Design the swinging lever of a robot's slew stop. It turns on a 36 mm pivot and carries a post, pressed in by a 40 mm spigot, 100 mm from the pivot. A dog on the turntable strikes the post and pushes the lever over until it rests on one of two fixed pins.

From the pivot's centre, with y along the lever at mid-swing, the pins stand at (±96.7, 54.4). They are 36 mm in diameter and 18 mm high. The lever must stop at 35° each way, touching the pin level with the post.

It slides on a steel plate, under a collar 26.5 mm above that plate, and must never bind. At the drive's full torque the dog pushes with 38 kN, 46 mm above the plate: 31 kN along the lever, away from the pivot, and 22 kN across it. We build 200 robots a year, with one lever each, for dusty halls.

At 35° of swing each pin's centre lies 48 mm from the lever's centreline. Less the pin's 18 mm radius, that leaves 30 mm, so the lever is 60 mm wide. Both ends are round, which makes it 160 mm long.

Thickness comes from the post. The push acts well above the plate and tries to tip the post in its hole. In 25 mm plate, with 24 mm of spigot, the edge of the hole sees roughly 370 MPa if the post's collar takes no share. That rules out plain structural steel, so I use quenched and tempered 42CrMo4. The pull along the lever is mild in itself: 31,000 N over the 2 × 10 × 25 mm beside the post is 62 MPa. But it acts 33.5 mm above the lever's mid-thickness, and so bends the lever with 1.04 kN m. If the section beside the post takes all of that, its 20 × 25² / 6 = 2,083 mm³ see another 500 MPa. Together that is 560 MPa, which structural steel wouldn't bear either; 42CrMo4 of this thickness yields at 650 MPa.

Under the collar 1.5 mm stays free, because rolled plate may be 1 mm over its size.

The outline is cut by laser. Both holes are reamed, one to turn on the pivot and one to grip the post. Tumbled and blackened.

CAD program (build123d, mm):

```python
"""Stop lever."""

import math
from functools import cache
from typing import NamedTuple
from build123d import *

UP = (0, 0, 1)
DOWN = (0, 0, -1)
STOP_LEVER = 100
LEVER_HALF, LEVER_THICK, LEVER_BORE = 30, 25, 18
STOP_POST = 20


def place(x, y, z, up=UP, across=None):
    """A frame with its z along up."""
    return Location(Plane((x, y, z), across or ((0, 1, 0) if abs(up[0]) > 0.9 else (1, 0, 0)), up))


FLIP = Rot(180, 0, 0)


class Hole(NamedTuple):
    at: tuple
    along: tuple
    d: float
    depth: float
    tap: float = 0
    tap_depth: float = 0
    pitch: float = 0
    reamed: bool = False
    counterbore: tuple = ()  # across, deep
    countersink: float = 0  # across, 90 degrees


def outline(points):
    """A closed outline in XY; a third number rounds that corner."""
    corners = [Vector(p[0], p[1]) for p in points]
    runs = []
    for k, (p, here) in enumerate(zip(points, corners)):
        if len(p) < 3 or not p[2]:
            runs.append([here])
            continue
        u, v = (corners[k - 1] - here).normalized(), (corners[(k + 1) % len(points)] - here).normalized()
        half = math.radians(u.get_angle(v)) / 2
        back = p[2] / math.tan(half)
        runs.append([here + u * back, here + (u + v).normalized() * (p[2] / math.sin(half) - p[2]), here + v * back])
    edges = []
    for run, after in zip(runs, runs[1:] + runs[:1]):
        if len(run) == 3:
            edges.append(Edge.make_three_point_arc(*run))
        if (after[0] - run[-1]).length > 1e-6:
            edges.append(Edge.make_line(run[-1], after[0]))
    face = Face(Wire(edges))
    return face if face.normal_at().Z > 0 else Face(Wire([e.reversed() for e in edges[::-1]]))


def oblong(x0, x1, y0, y1, r=0):
    return outline([(x0, y0, r), (x1, y0, r), (x1, y1, r), (x0, y1, r)])


def half_section(points):
    return Plane.XZ.location * outline(points)


def spun(points):
    return Solid.revolve(half_section(points), 360, Axis.Z)


@cache
def hole_shape(d, depth, tap, tap_depth, is_reamed, counterbore, countersink):
    if is_reamed:
        side = [(d / 2 + 0.3, 0), (d / 2, -0.3), (d / 2, -depth), (d / 2 - 0.1, -depth), (0, -depth - 0.3 * (d - 0.2))]
    elif countersink:
        side = [(countersink / 2, 0), (d / 2, (d - countersink) / 2), (d / 2, -depth), (0, -depth - 0.3 * d)]
    else:
        wide, deep = (tap, tap_depth) if tap else counterbore or (0, 0)
        side = ([(wide / 2, 0), (wide / 2, -deep), (d / 2, -deep)] if wide else [(d / 2, 0)]) + [(d / 2, -depth), (0, -depth - 0.3 * d)]
    return spun([(0, 0.1), (tap / 2, 0.1), *side[1:]] if tap else [(0, 0), *side])


def drill(holes):
    """Drills, counterbores, taps and reams the active part."""
    add([place(*h.at, h.along) * FLIP * hole_shape(h.d, h.depth, h.tap, h.tap_depth, h.reamed, h.counterbore, h.countersink) for h in holes], mode=Mode.SUBTRACT)


class Sheet(NamedTuple):
    thick: float
    blank: Face
    cutouts: list = ()
    holes: list = ()  # drilled, tapped or reamed after cutting


LEVER_SHEET = Sheet(LEVER_THICK, oblong(-LEVER_HALF, LEVER_HALF, -LEVER_HALF, STOP_LEVER + LEVER_HALF, LEVER_HALF),
                    holes=[Hole((0, y, LEVER_THICK), DOWN, 2 * r, LEVER_THICK + 2, reamed=True) for y, r in ((0, LEVER_BORE), (STOP_LEVER, STOP_POST))])
piece = LEVER_SHEET

with BuildPart() as part:
    with BuildSketch():
        add(piece.blank)
        for cutout in piece.cutouts:
            add(cutout, mode=Mode.SUBTRACT)
    extrude(amount=piece.thick)
    if piece.holes:
        drill(piece.holes)

result = part.part
```
